Each side of a yard vehicle's driven rear axle has a tube that joins gearbox and wheel end, with a 32 mm shaft turning inside it. From the vehicle's middle, the tube starts at 66 mm in the gearbox's 60 mm pilot bore and ends at 417 mm, where it must hold a sealed ball bearing, 52 mm outside and 15 mm wide, flush with its end. Flanges at 70 to 81 and 407 to 417 mm, and two 8 mm suspension plates centred on 284 and 316 mm, surround it with 60.3 mm holes; the wheel at 475 mm loads it with 2.8 kN, three times that over bumps, and 100 tubes are made a year.

The pilot and the plates ask for 60 mm outside. I pick drawn S355 tube of 60 x 7 mm, with a 46 mm bore, because that one size does three things: it clears the shaft by 7 mm all round, it leaves a 3 mm shoulder for the bearing, and it needs no boring along its length. A 48 mm bore would clear the shaft by 8 mm, but its 2 mm shoulder is too low: the chamfer takes 0.5 mm and the bearing's rounded corner at least 1 mm, so 0.5 mm at most is left to take the wheel's side thrust, and bearing catalogues allow a bore of only 46 to 47 mm there. Of the 3 mm shoulder, up to 1.5 mm is left.

The worst stretch lies inboard of the suspension plates, whose middle is 175 mm from the wheel. When both wheels hit a bump, 8,400 × 175 / 13,880 gives 106 N/mm² there.

So the lathe only faces the ends, skims the pilot to fit and bores the seat, 15 mm deep. Welding the flanges on pulls the tube out of true, so the seat keeps some stock and is ground to 51.98 mm afterwards, true to the pilot. About 4 mm of wall remains round the bearing.

The model, in CadQuery:

```python
"""Axle tube."""

import cadquery as cq

TRACK = 950
CARRIER_Z = -58
WHEEL_SEAT = 51.98  # for 6205 bearings
PILOT_Z = 66
TUBE_END = TRACK / 2 + CARRIER_Z
TUBE_D = 60
TUBE_BORE = 46  # 46 leaves the bearing a shoulder of 3
SEAT_Z = TUBE_END - 15
LEAD = 0.5  # lead-in chamfer on each free edge

# The (r, z) half section: up the outside, then down the bore
profile = [
    (TUBE_D / 2 - LEAD, PILOT_Z),
    (TUBE_D / 2, PILOT_Z + LEAD),
    (TUBE_D / 2, TUBE_END - LEAD),
    (TUBE_D / 2 - LEAD, TUBE_END),
    (WHEEL_SEAT / 2 + LEAD, TUBE_END),
    (WHEEL_SEAT / 2, TUBE_END - LEAD),
    (WHEEL_SEAT / 2, SEAT_Z),
    (TUBE_BORE / 2 + LEAD, SEAT_Z),
    (TUBE_BORE / 2, SEAT_Z - LEAD),
    (TUBE_BORE / 2, PILOT_Z + LEAD),
    (TUBE_BORE / 2 + LEAD, PILOT_Z),
]

result = cq.Workplane("XZ").polyline(profile).close().revolve(360, (0, 0, 0), (0, 1, 0))
```
